This shaft joins a gear motor to one wheel of a field robot and carries that wheel.

- Datum: the wheel hub's inner end. Positive is outward.
- Two bearings of 15 mm bore: −21.8 to −14.8 and −7 to 0, with a spacer between. Their inner rings must be clamped.
- Motor shaft: 8 mm, tip at −7. From −22 to the tip it has a flat, 7 mm across. It must slide in during assembly; nobody can reach a screw there.
- The motor's boss ends at −24.5. The space round the axle's inner end is 22 mm across.
- Hub: 10 mm bore, 26 mm long, keyed with a 3 × 3 × 16 mm key and held by a washer and an M8 nut.
- Torque 6 N m at most. Wheel load at +12: 43 N upward, and 21 N sideways at 102.5 mm radius.
- Mud and water; 40 a year.

The outer end is open to mud and water, so I use stainless 303, which also turns well. A 19 mm head, 2 mm thick, backs the inner bearing. The M8 nut then pulls head, rings, spacer and hub into one stack. The 14.98 mm journal stops 0.5 mm short of the hub, and the 9.98 mm hub seat stops 4 mm short of the hub's outer end, so the nut clamps the hub and not a step of the axle.

The motor shaft slides into a milled D socket 17.5 mm deep. Its flat runs out into two round reliefs, because a round cutter can't make the sharp corners. The coned mouth clears the last of the shaft that is still round.

Bending at the start of the keyway is 43 × 8 + 21 × 102.5 = 2.5 N m. On about 80 mm³ that is 31 MPa, even if the hub took no share. The peak torque adds about 34 MPa of shear.

CAD program (CadQuery, mm):

```python
"""Stub axle. The motor's D shaft slides into a socket of its own shape, whose flat runs out in two round reliefs."""

import math

import cadquery as cq

MOTOR_SHAFT = 8
MOTOR_FLAT = 7
SLIP = 0.02
BEARING_BORE = 15
BEARING_W = 7
SHOULDER_D = 19
SPACER_L = 7.8
JOURNAL_D = BEARING_BORE - SLIP
HUB_BORE = 10
AXLE_HEAD_L, JOURNAL_END, AXLE_SEAT_END, AXLE_END, AXLE_THREAD = 2, -0.5, 22, 50, 8  # from the hub's inner end
JOURNAL_START = -2 * BEARING_W - SPACER_L
AXLE_START, RELIEF_D, RELIEF_W = JOURNAL_START - AXLE_HEAD_L, 6.2, 3
SOCKET_PLAY, SOCKET_DEPTH, SOCKET_MOUTH, SOCKET_PILOT, SOCKET_SLOT = 0.06, 17.5, 12.4, 5.8, (5.4, 4.8)  # the axle's D socket
SOCKET_FLAT = MOTOR_FLAT - MOTOR_SHAFT / 2 + SLIP
KEY = 3
KEY_L = 16
KEY_AT = 12
KEY_FLOOR = 3.2
BREAK = 0.5  # lead-in chamfer on turned pieces


def turned(points):
    """A solid turned about Z from (radius, z) points."""
    return cq.Workplane("XZ").polyline(points).close().revolve(360, (0, 0, 0), (0, 1, 0))


def drilled(z, d, length):
    """A blind hole up from z that ends in the 118 degree point of the drill."""
    return turned([(0, z), (d / 2, z), (d / 2, z + length), (0, z + length + 0.3 * d)])


UP = (0, 0, 1)
BACK = (0, 1, 0)

head, journal, seat, thread = SHOULDER_D / 2, JOURNAL_D / 2, (HUB_BORE - SLIP) / 2, AXLE_THREAD / 2
part = turned([
    (0, AXLE_START + SOCKET_MOUTH / 2), (SOCKET_MOUTH / 2, AXLE_START),
    (head, AXLE_START), (head, JOURNAL_START),
    (journal, JOURNAL_START), (journal, JOURNAL_END - 1), (journal - 1, JOURNAL_END),
    (seat, JOURNAL_END), (seat, AXLE_SEAT_END - BREAK), (seat - BREAK, AXLE_SEAT_END),
    (RELIEF_D / 2, AXLE_SEAT_END), (RELIEF_D / 2, AXLE_SEAT_END + RELIEF_W),
    (thread, AXLE_SEAT_END + RELIEF_W), (thread, AXLE_END - 1), (thread - 1, AXLE_END),
    (0, AXLE_END),
])
part = part.cut(drilled(AXLE_START, SOCKET_PILOT, SOCKET_DEPTH))

socket_r = (MOTOR_SHAFT + SOCKET_PLAY) / 2
flat_x = math.sqrt(socket_r**2 - SOCKET_FLAT**2)
socket = (
    cq.Workplane("XY", origin=(0, 0, AXLE_START))
    .moveTo(-flat_x, SOCKET_FLAT)
    .threePointArc((0, -socket_r), (flat_x, SOCKET_FLAT))
    .close()
    .extrude(SOCKET_DEPTH)
)
reliefs = (
    cq.Workplane("XY", origin=(0, 0, AXLE_START))
    .center(0, SOCKET_FLAT - SOCKET_SLOT[1] / 2)
    .slot2D(sum(SOCKET_SLOT), SOCKET_SLOT[1])
    .extrude(SOCKET_DEPTH)
)
part = part.cut(socket.union(reliefs))

keyway = (
    cq.Workplane(cq.Plane(origin=(0, KEY_FLOOR, KEY_AT), xDir=UP, normal=BACK))
    .slot2D(KEY_L, KEY)
    .extrude(KEY)
)
result = part.cut(keyway)
```
